- Needed: a clamp for the rubber wiper between a mower's sliding motor cup and the well it moves in.
- Datum: the well's axis; z = 0 on top of the well's collar, where the wiper lies.
- Wiper: flange 2 mm thick, 73.2 mm outside, with a bead 0.9 mm high at 33 mm radius that wants 0.6 mm of squeeze. Its lip bites at least 0.84 mm into the cup.
- Cup: 58.2 to 58.8 mm across where it passes, sliding 35 mm. If knocked aside, it must be stopped before the lip opens.
- Six screw posts for 2.9 mm screws on a radius of 41.5 mm, at 0, 60, 120 degrees and so on; tops at z = 5.3.
- Two guide posts of 11.5 mm at x = 32, y = ±34, with sleeves that come down to z = 6.
- Damp, some grit. 20,000 a year.

This ring clamps, and it is also the bumper for the cup. Acetal suits both: it is stiff enough to press the bead between screws, and slippery if the cup rubs on it.

The ring's foot stands at z = 2.3, which is 2 + 0.9 - 0.6, so the squeeze is set by the screw posts and not by how hard the screws are turned. The ring is 3 mm high and reaches 38.2 mm radius, covering the whole flange.

Its bore is 59.4 mm. That leaves the cup 0.3 to 0.6 mm all round: free in normal use. A bore of 59.8 mm, in a ring that only its screws centre, doesn't surely stop a knocked cup before the lip's 0.84 mm is used up. The 3.3 mm holes let such a ring sit 0.2 mm off centre on the 2.9 mm screws, so the cup can move 0.8 + 0.2 = 1.0 mm at the ring, and about a tenth more at the lip, which lies lower, if it leans from its sleeves. The lip then opens by almost 0.3 mm. So the ring's outside reaches almost to the six posts, 6.4 mm across, which centre it within about 0.1 mm: 41.5 - 3.2 - 38.2 = 0.1. With the smaller bore, the cup can then move 0.6 + 0.1 = 0.7 mm at the ring and about 0.8 mm at the lip, just inside its 0.84 mm, and where it is widest it still has 0.3 - 0.1 = 0.2 mm free. The bore's upper edge is bevelled so that the cup doesn't catch on it.

Six ears, 2.4 mm thick, lie on the posts. They are only 8 mm wide, because two guide posts stand close beside them; about 1 mm stays free there. The ears start at the ring's top, so the mould parts in one plane under them.

The part in CadQuery (millimetres):

```python
"""Seal ring. Clamps the cup's seal. Its bore is the bumper for a cup that is knocked aside.

z runs up from the lawn here: the top of the well's collar lies at z = 90.
"""

import cadquery as cq

DRAFT = 1
WELL_R, WELL_TOP = 31.5, 90
SEAL_FLANGE = 2
SEAL_SQUEEZE = 0.6
SEAL_BEAD = 0.9
RING_BORE, RING_TOP, RING_T, RING_SCREW_R = 29.7, 95.3, 2.4, 41.5  # the ring that clamps it
BOSS = {4.2: (8.5, 3.3, 4.8), 2.9: (6.4, 2.3, 3.3), 2.2: (4.8, 1.75, 2.6)}
RING_SCREWS = 6

# The screw posts centre the rim, with 0.1 free at its top
rim, foot = RING_SCREW_R - BOSS[2.9][0] / 2 - 0.15, WELL_TOP + SEAL_FLANGE + SEAL_BEAD - SEAL_SQUEEZE
clamp = (
    cq.Workplane("XZ")
    .polyline([(RING_BORE, foot), (rim, foot), (rim + 0.05, RING_TOP), (RING_BORE + 0.8, RING_TOP), (RING_BORE, RING_TOP - 1)])
    .close()
    .revolve(360, (0, 0, 0), (0, 1, 0))
)

x0, x1 = WELL_R + 2, RING_SCREW_R + 4.5
tab = (
    cq.Workplane("XY", origin=((x0 + x1) / 2, 0, RING_TOP))
    .placeSketch(cq.Sketch().rect(x1 - x0, 8).vertices().fillet(3))
    .extrude(RING_T, taper=DRAFT)
)
for k in range(RING_SCREWS):
    clamp = clamp.union(tab.rotate((0, 0, 0), (0, 0, 1), 360 * k / RING_SCREWS))

screw_holes = (
    cq.Workplane("XY", origin=(0, 0, RING_TOP - 1))
    .polarArray(RING_SCREW_R, 0, 360, RING_SCREWS)
    .circle(BOSS[2.9][2] / 2)
    .extrude(RING_T + 2)
)

result = clamp.cut(screw_holes)
```
